Design the cap that closes the hole in the middle of a robot's shoulder ring. It faces the public, and technicians take it out now and then.

- The ring is aluminium, 6 mm thick, with a 24 mm bore that has a 0.5 mm lead-in.
- Sunk screw heads surround the bore. Their recesses begin 16.75 mm from the axis and must stay free.
- Held without glue or visible fasteners.
- It must come out from the front without marking the ring.
- The only loads are handling and the swinging of the arm.
- No edge that catches sleeves.
- Two are needed.

A press fit holds the cap and shows nothing outside. The stem is 24.015 mm in the 24 mm bore and 5.5 mm long, so it ends 0.5 mm short of the ring's back and can't push against what lies behind.

A 31 mm flange stops it on the ring's face and stays 1.25 mm inside the screw recesses. Above 3 mm of rim the face slopes in two steps to a height of 8 mm, so sleeves slide off.

Prying would scratch the ring. The cap therefore has an M5 thread in its middle, 6 mm deep: a screw turned into it gives a padded puller its grip, as the fit holds with up to 0.8 kN. The metal below stays closed.

The fit is light, as the cap comes out now and then. A stem 0.08 mm over the bore would press aluminium on aluminium with about 100 MPa, and at a friction of 0.1 to 0.2 each pull would take 3 to 7 kN and could score the ring's bore. The stem is therefore turned to 0.01 to 0.02 mm over the measured bore, and it goes in greased: at a friction of 0.1 that still holds a cap of 19 g with 0.4 to 0.8 kN.

Everything is round about one axis, so it is turned from aluminium bar.

The model, in FreeCAD:

```python
"""Shoulder cap."""

import FreeCAD as App
import Part
from FreeCAD import Vector

PITCH = {2: 0.4, 2.5: 0.45, 3: 0.5, 4: 0.7, 5: 0.8, 6: 1, 8: 1.25}
TAP_DRILL = {2: 1.6, 2.5: 2.05, 3: 2.5, 4: 3.3, 5: 4.2, 6: 5, 8: 6.8}
LEAD = 0.5  # lead-in chamfer of bores and spigots


def tap(shape, places, m, depth):
    """Blind threads, with the core drilled two pitches further."""
    down = Vector(0, 0, -1)
    for place in places:
        shape = shape.cut(Part.makeCylinder(m / 2, depth, place, down))
        shape = shape.cut(Part.makeCylinder(TAP_DRILL[m] / 2, depth + 2 * PITCH[m], place, down))
    return shape


RING_T = 6
CAP_D = 31
CAP_H = 8
RING_BORE = 24
CAP_PRESS = 0.015  # on the diameter; turned to 0.01 to 0.02 over the measured bore, and greased


def make_shoulder_cap():
    r = (RING_BORE + CAP_PRESS) / 2
    bottom = 0.5 - RING_T
    cap = Part.makeCone(r - LEAD, r, LEAD, Vector(0, 0, bottom)).multiFuse([
        Part.makeCylinder(r, -bottom - LEAD, Vector(0, 0, bottom + LEAD)),
        Part.makeCylinder(CAP_D / 2, 3),
        Part.makeCone(CAP_D / 2, CAP_D / 2 - 3, 3, Vector(0, 0, 3)),
        Part.makeCone(CAP_D / 2 - 3, 6, CAP_H - 6, Vector(0, 0, 6)),
    ]).removeSplitter()
    return tap(cap, [Vector(0, 0, CAP_H)], 5, 6)  # a screw in it pulls the cap


result = make_shoulder_cap()
Part.show(result)
```
